This part joins a microscope's head to its stand and carries the lens turret; heights run down from its top plane, with x right and y rearward. It turns in a 65 mm bore, 14.5 mm deep, where a 3 mm screw tip clamps it at 7.5 mm with 190 N. The turret's steel ring, 45.93 mm across and 5.94 mm high, turns in its underside above a plate fixed 20.5 mm down, against a radial 2.5 mm ball with spring and M3 plug at 17.5 mm, front right at 45 degrees, and a 2.5 mm stop pin opposite at 21.5 mm radius; two 12 mm wide prisms stand 7.8 mm down at x = ±15.3, from y = -5.3 back, over light at x = ±14.4, four M3 screws pass at 26.5 mm radius on both axes, and 3 mm pins sit at (±17.5, 21), for 10,000 microscopes a year.

Spigot and turret bearing must share one axis, or the image shifts as the head and turret turn. The part is therefore turned from 6061 bar with both fits in one chucking, then milled, drilled and anodised black.

The spigot is 64.92 mm, 0.08 mm under its bore. Below, a recess 46 mm wide and 6 mm deep gives the steel ring 0.07 mm of play across and 0.06 mm in height.

The clamping groove is 4.4 mm wide with its floor at 31 mm radius. It keeps the screw's marks off the fit, and leaves 2.2 mm of metal to the nearest holes, those of the pins.

A 47 mm well opens the top. In its floor, pockets 12.1 mm wide and 4 mm deep locate the prisms by their sides, with relieved corners. Under them 6.7 mm of metal remains, with a 10 mm hole for each light path.

The part in build123d (millimetres):

```python
"""Head mount."""

from build123d import *

SIDES = (1, -1)  # right, left
DOWN = (Align.CENTER, Align.CENTER, Align.MAX)
PRESS = 0.01
CLEAR = {2: 2.4, 2.5: 2.9, 3: 3.4, 4: 4.5}
RING_BORE = 65
RING_Z = 184.5
HEAD_Z = 199
THUMB_Z = 191.5
HEAD_SCREW_R = 26.5
HEAD_PINS = [(s * 17.5, 21) for s in SIDES]
HEAD_SCREWS = [(x * HEAD_SCREW_R, y * HEAD_SCREW_R) for x, y in ((1, 0), (0, 1), (-1, 0), (0, -1))]
PIN_D = 3
BAND_D, BAND_Z, GROOVE_R, WELL_D, WELL_Z = 63, -20.5, 31, 47, -3.8
FLANGE_D = 46
FLANGE_H = 6
DETENT_AT = -45
DETENT_Z = BAND_Z + FLANGE_H / 2
BALL_D = 2.5
STOP_R = 21.5
STOP_PIN = 2.5
STOP_TURN = DETENT_AT + 180
PRISM_W = 12
PRISM_X = 15.3
PRISM_Z = -7.8
PRISM_NOSE = -5.3
PRISM_ROOM = 9.5
POCKET_R = 1.5
BEAMS, BEAM_D = [(s * 14.4, 0) for s in SIDES], 10


def profile(*points):
    """A lathe profile of (r, z); a third number breaks that corner by so much."""
    out = []
    for before, p, after in zip((points[-1], *points), points, (*points[1:], points[0])):
        here = Vector(*p[:2])
        out += [tuple(here + (Vector(*q[:2]) - here).normalized() * p[2])[:2] for q in (before, after)] if len(p) > 2 else [p]
    return out


MOUNT = profile((FLANGE_D / 2, BAND_Z, 0.3), (BAND_D / 2, BAND_Z, 0.3), (BAND_D / 2, RING_Z - HEAD_Z), (RING_BORE / 2 - 0.04, RING_Z - HEAD_Z, 0.5),
                (RING_BORE / 2 - 0.04, THUMB_Z - HEAD_Z - 2.2), (GROOVE_R, THUMB_Z - HEAD_Z - 2.2), (GROOVE_R, THUMB_Z - HEAD_Z + 2.2),
                (RING_BORE / 2 - 0.04, THUMB_Z - HEAD_Z + 2.2), (RING_BORE / 2 - 0.04, 0, 0.3), (WELL_D / 2, 0, 0.3), (WELL_D / 2, WELL_Z),
                (0, WELL_Z), (0, BAND_Z + FLANGE_H), (FLANGE_D / 2, BAND_Z + FLANGE_H))


def turn(points, mode=Mode.ADD):
    """Revolves a profile of (r, z) in the part in hand."""
    with BuildSketch(Plane.XZ) as section:
        Polygon(*points, align=None)
    revolve(section.sketch, Axis.Z, mode=mode)


def through(places, d, depth):
    with Locations(*places):
        Cylinder(d / 2, depth, align=DOWN, mode=Mode.SUBTRACT)


def above(points, z):
    return [Pos(x, y, z) for x, y in points]


def radial(angle, r, z):
    return Rot(0, 0, angle) * Pos(r, 0, z) * Rot(0, 90, 0)


with BuildPart() as mount:
    turn(MOUNT)
    through(above(HEAD_SCREWS, 0), CLEAR[3], -BAND_Z)
    with BuildSketch(Plane.XY.offset(WELL_Z)):  # a pocket locates each deflecting prism, which is cemented by its ground sides
        with Locations(*[(s * PRISM_X, PRISM_NOSE) for s in SIDES]):
            with Locations((0, (PRISM_ROOM - PRISM_NOSE) / 2)):
                RectangleRounded(PRISM_W + 0.1, PRISM_ROOM - PRISM_NOSE, POCKET_R)
            with GridLocations(PRISM_W + 0.1 - 2 * POCKET_R, 0, 2, 1):
                SlotCenterPoint((0, POCKET_R), (0, 0), 2 * POCKET_R)
    extrude(amount=PRISM_Z - WELL_Z, mode=Mode.SUBTRACT)
    through(above(BEAMS, PRISM_Z), BEAM_D, 7)
    through(above(HEAD_PINS, 0), PIN_D * (1 - PRESS), -BAND_Z)
    through([Rot(0, 0, STOP_TURN) * Pos(STOP_R, 0, WELL_Z)], STOP_PIN - 0.02, 11)
    through([radial(DETENT_AT, BAND_D / 2, DETENT_Z)], BALL_D + 0.05, 11)
    through([radial(DETENT_AT, BAND_D / 2, DETENT_Z)], 3, 4.5)

result = mount.part
```
